Needed: a foot for the end of a drone's landing skid, 20,000 a year. The skid is a level tube, 8 mm outside and 5 mm inside, with a square-sawn end. Its axis must be 10 mm above the ground when the craft stands on four of these feet.

Each foot carries up to 10 N at rest and more on touchdown. It must not slip on smooth floors, scratch them, or come off when the craft slides to a stop. The sawn end should be covered. From the tube's end there are 76 mm of bare tube before the nearest leg. Users replace feet by hand, without glue. Craft live outdoors and in hot cars.

Grip on smooth floors and life outdoors call for rubber, and EPDM stands sun and heat. It is pressed in a mould that parts at the rim's shoulder.

The axis height sets the largest diameter: a rim 20 mm across and 4 mm long at the closed end, which is what stands on the ground. Behind it the body is 18.6 mm and tapers slightly.

To stay on without glue, the bore is 7.4 mm for the 8 mm tube, a stretch of 8%, over a grip length of 20 mm. A 0.8 mm chamfer at the mouth helps the tube start. The closed end is 6 mm long, with a shallow recess in its face, and covers the sawn edge. The whole cap is 26 mm long, well short of the leg.

The model, in build123d:

```python
"""Skid cap. z = 0 is the closed end."""

from build123d import *

SKID_D = 8
CAP_D, CAP_BODY_D, CAP_L, CAP_RIM, CAP_END = 20, 18.6, 26, 4, 6
CAP_GRIP = 0.6

bore = (SKID_D - CAP_GRIP) / 2
with BuildPart() as cap:
    with BuildSketch(Plane.XZ) as half:
        Polygon((0, 0.8), (CAP_D / 2 - 3, 0.8), (CAP_D / 2 - 2.2, 0), (CAP_D / 2, 0), (CAP_D / 2, CAP_RIM), (CAP_BODY_D / 2, CAP_RIM + 1), (CAP_BODY_D / 2 - 0.3, CAP_L),
                (bore + 0.8, CAP_L), (bore, CAP_L - 0.8), (bore, CAP_END), (0, CAP_END), align=None)
        fillet([half.vertices().sort_by_distance((CAP_D / 2, y, 0))[0] for y in (0, CAP_L)], 1.2)
    revolve(axis=Axis.Z)

result = cap.part
```
